Two small servos hang side by side in an opening in a 3 mm tray inside a model glider. Their screws need more to bite in than the tray offers. Design the piece that goes under the tray at each end of the opening.

Measure from the opening's centre, x across and y along the fuselage. The opening ends at y = ±11.65 mm. Screws stand at x = ±15.7, y = ±13.9. They are 2 × 10 mm tapping screws, and pass through a 2.5 mm servo ear and then the tray. Each servo is let down in the middle of the opening, where its lead passes a notch in one end of the tray's opening, 8 mm wide and 4 mm deep, at x = 0.

The fuselage walls are 52 mm apart. There is 13.6 mm of tray beyond the opening, and 7 mm of height between the tray and the leads that run beneath it. A stalled servo pulls its rod with 25 N, 17.5 mm above the tray's top. We need 300 a year.

The rod's pull tries to tip the servo: 25 × 17.5 / 27.8 gives about 16 N of pull on one screw. After ear and tray, 4.5 mm of the screw is left. A 5 mm thickness takes all of it and keeps the point covered. The thread then shears about 28 mm² of wood, at roughly 0.6 MPa.

I choose plywood, because its crossed plies resist splitting when a screw is driven 2.25 mm from the edge. The pilot holes are 1.5 mm.

The rail is 51.8 mm long, which leaves 0.1 mm at each wall, and 8 mm wide from the edge of the opening. An 8 mm notch, 4 mm deep with rounded corners, clears the leads. Only one end needs it, but with the notch in every rail one piece serves both ends, simply turned round. It is a flat laser-cut part.

The model, in FreeCAD:

```python
"""Servo rail."""

import FreeCAD as App
import Part
from FreeCAD import Vector

SIDES = (1, -1)  # left, right
GLUE = 0.1  # room left at joints that are sanded to fit
WIDTH = 58
SKIN_T = 1.5
DOUBLER_T = 1.5
SERVO_RAIL_W = 8
SERVO_RAIL_T = 5
SERVO_NOTCH = (8, 4)
HALF = WIDTH / 2
INSIDE = HALF - SKIN_T - DOUBLER_T
SERVO_X = 15.7
SERVO_PLAY = 0.5
SERVO_L = 22.8
SERVO_HOLES = 27.8
SERVO_PILOT = 1.5

edge = (SERVO_L + SERVO_PLAY) / 2
rail = Part.makeBox(2 * (INSIDE - GLUE), SERVO_RAIL_W, SERVO_RAIL_T, Vector(GLUE - INSIDE, edge, 0))

notch = Part.makeBox(
    SERVO_NOTCH[0], 2 * SERVO_NOTCH[1], SERVO_RAIL_T, Vector(-SERVO_NOTCH[0] / 2, edge - SERVO_NOTCH[1], 0)
)
upright = [e for e in notch.Edges if e.BoundBox.ZLength > SERVO_RAIL_T / 2]
notch = notch.makeFillet(2, upright)

pilots = [
    Part.makeCylinder(SERVO_PILOT / 2, SERVO_RAIL_T, Vector(side * SERVO_X, SERVO_HOLES / 2, 0)) for side in SIDES
]

result = rail.cut([notch] + pilots)
Part.show(result)
```
